Two of these hold the floating brush carrier of a robot vacuum to its floor plate, 600,000 a year in all. Measured from a 2.5 mm screw hole in the plate, at its top face, the carrier's 4 mm pivot stub runs crosswise 7.5 mm ahead and 3.3 mm up, ends 4 mm to one side of the hole, and has a shoulder 4.3 mm to the other; a wall stands 16.9 mm ahead, and the plate ends 8.5 mm behind. The stub rocks 3.6 degrees either way in dusty air, carries a few newtons of weight, and takes up to 14 N backward when the carrier strikes a sill; a 2.2 mm screw comes up from below and reaches 4.5 mm above the plate, and the block is slipped on to the stub before the carrier goes in.

Because the block goes on to the stub first, its eye can be a closed ring and needs no cap. Acetal runs dry on the plastic stub, and the small rocking angle asks for no bushing.

The eye is 6.6 mm across, so it just rests on the plate with its axis 3.3 mm up. Its bore of 4.25 mm leaves 0.25 mm of play and a wall of nearly 1.2 mm. The 14 N presses the stub back toward the boss, so the web carries it; over its 2.4 by 6.6 mm the stress is about 0.9 MPa. The length of 8 mm stops 0.3 mm short of the stub's shoulder.

A round boss of 4.6 mm takes the screw in a blind hole 5.3 mm deep, and a web joins it to the eye. Boss and web taper both ways from the eye's axis, where the mould parts; one side pin forms the bore. The block is symmetrical, so the same piece fits left and right.

The model, in CadQuery:

```python
"""Pivot block. About its screw, with the plate's top face at z = 25.5; the eye lies ahead, toward -y."""

import math
import cadquery as cq

DRAFT = 1
SMALL_PILOT = 1.75
FLOOR_TOP = 25.5
CARRIER_PIVOT = (-66, 28.8)
BLOCK_SCREW_Y = -58.5


def pilot(mouth, depth, d):
    """Blind screw hole with a lead-in, d across at half depth; depth is negative for one that goes down."""
    lead, taper = math.copysign(0.4, depth), abs(depth) / 2 * math.tan(math.radians(0.6))
    return (
        cq.Workplane("XZ")
        .polyline([
            (0, mouth),
            (d / 2 + 0.3, mouth),
            (d / 2 + taper, mouth + lead),
            (d / 2 - taper, mouth + depth),
            (0, mouth + depth),
        ])
        .close()
        .revolve(360, (0, 0), (0, 1))
    )


eye, z = CARRIER_PIVOT[0] - BLOCK_SCREW_Y, CARRIER_PIVOT[1]
half = z - FLOOR_TOP

middle = cq.Workplane("XY", origin=(0, 0, z))
post = middle.circle(4.6 / 2).extrude(half, taper=DRAFT)
web = middle.center(0, eye / 2).rect(2 * 1.2, abs(eye)).extrude(half, taper=DRAFT)

across = cq.Workplane("YZ", origin=(0, eye, z))
boss = across.circle(half).extrude(4, both=True)
bore = across.circle(4.25 / 2).extrude(4, both=True)

block = (
    post.union(web)
    .mirror("XY", (0, 0, z), union=True)
    .union(boss)
    .cut(bore)
    .cut(pilot(FLOOR_TOP, 5.3, SMALL_PILOT))
)

result = block
```
